Job: to cover the mower's side outlet, and to lift by hand when a chute is fitted.

Datum: the blade's axis at ground level, x outward through the flap. The deck's wall is a cylinder of 251 mm radius, rounded at 25 mm into a top 140 mm up. The outlet reaches 71.5 mm to each side of x and from 60 to 112 mm up.

The hinge pin is 5 mm thick, 207 mm out and 160 mm up, parallel to the wall. Its middle lies 18.5 mm to the left of x, seen from the blade. Two hinge ears, 112 mm over their outer faces, hold it. A spring on the pin ends in a 2 mm wire leg that points up, 9.5 mm to the right of x. It must shut the flap, with 0.5 N m closed and 0.9 N m at 95° open.

Clippings and stones strike from inside; sun and petrol from outside. One per mower, 100,000 a year.

The outlet is in a round wall, so a flat lid would leave gaps. This flap is a polypropylene shell with 2.5 mm walls, curved to the deck and 0.3 mm off it. It overlaps the outlet by about 9 mm below and 17 mm or more at the sides. The shell stands 9 mm proud and has a sunk panel in the middle.

A hood, 127 mm wide, reaches up over the hinge ears and takes the pin in 5.3 mm holes at both sides. The spring's leg stands in a slot of the hood, 9 × 3.5 mm, and bears on the slot's outer end. The force so runs in the plane of the sheet. Pushing across a free edge, the same spring would bulge the hood, and polypropylene creeps under a steady load.

Moulding makes shell, hood and panel in one shot. Slides form the pin's holes and the slots, and the walls have draft.

The model, in CadQuery:

```python
"""Side flap."""

import cadquery as cq

DECK_R = 251
DECK_EDGE = 25
TOP = 140
WALL = 2.5
FLAP_PIN = (207, 160)
FLAP_Y = 18.5
HOOD = 63.5
PIN = 5
FLAP_FRAME = [(-90, 50, 10), (98, 50, 10), (98, 145, 14), (-90, 145, 26)]  # y, z
FLAP_GAP = 0.3
SPRING_SLOT = (213, FLAP_Y - 28)  # the spring's leg stands in this slot of the hood, and bears on its outer end


def outline(corners, inset=0):
    """A polygon whose corners are (x, y) or (x, y, radius)."""
    points = [c[:2] for c in corners]
    sketch = cq.Sketch().polygon(points + points[:1])
    for corner in corners:
        if len(corner) > 2:
            nearest = cq.selectors.NearestToPointSelector((*corner[:2], 0))
            sketch = sketch.vertices(nearest).fillet(corner[2]).reset()
    if inset:
        wire = sketch.wires().val().offset2D(-inset)[0]
        sketch = cq.Sketch().face(wire)
    return sketch


def prism(corners, x, length, inset=0, taper=0):
    """A view along x, extruded outward from the given x."""
    return (
        cq.Workplane("YZ", origin=(x, 0, 0))
        .placeSketch(outline(corners, inset))
        .extrude(length, taper=taper)
    )


def across(corners, half=400, inset=0):
    """A view along the hinge pin, extruded to both sides."""
    return cq.Workplane("XZ").placeSketch(outline(corners, inset)).extrude(half, both=True)


def turned(corners):
    return (
        cq.Workplane("XZ")
        .placeSketch(outline(corners))
        .revolve(360, (0, 0, 0), (0, 1, 0))
        .rotate((0, 0, 0), (0, 0, 1), 180)
    )


def drum(grow):
    """The blade housing's wall and shoulder, grown outward."""
    return turned([(0, 20), (DECK_R + grow, 20), (DECK_R + grow, TOP + grow, DECK_EDGE + grow), (0, TOP + grow)])


def flap_form(inset):
    back = 180
    panel = prism(
        [(-47, 62, 5), (80, 62, 5), (80, 118, 2), (-47, 118, 2)], 230, 40, -inset, -3
    ).cut(drum(5.5 - inset))
    hood = (
        prism(
            [(FLAP_Y - HOOD, 119), (FLAP_Y + HOOD, 119), (FLAP_Y + HOOD, 200), (FLAP_Y - HOOD, 200)],
            back, 90, inset, 0.7,
        )
        .intersect(across([(170, 100), (300, 100), (300, 160), (236, 166, 15), (222, 174, 15), (170, 182)], inset=inset))
        .intersect(turned([(0, 100), (DECK_R + 10 - inset, 100), (DECK_R + 7.5 - inset, 190), (0, 190)]))
    )
    return (
        prism(FLAP_FRAME, back, 90, inset - 1.5, 2)
        .intersect(drum(9 - inset))
        .cut(panel)
        .union(hood)
    )


def flap_trim():
    return drum(FLAP_GAP).union(
        across([(100, 0), (214, 0), (214, 146), (199, 151), (190, 174), (190, 230), (100, 230)], 160)
    )


def flap_slots():
    return (
        cq.Workplane("XY", origin=(0, 0, 168))
        .pushPoints([(197, FLAP_Y - 38), (197, FLAP_Y + 38), SPRING_SLOT])
        .slot2D(9, 3.5)
        .extrude(60)
    )


pin_hole = (
    cq.Workplane("XZ", origin=(FLAP_PIN[0], FLAP_Y, FLAP_PIN[1]))
    .circle(PIN / 2 + 0.15)
    .extrude(HOOD + 2, both=True)
)

result = (
    flap_form(0)
    .cut(flap_form(WALL))
    .cut(flap_trim())
    .cut(pin_hole)
    .cut(flap_slots())
)
```
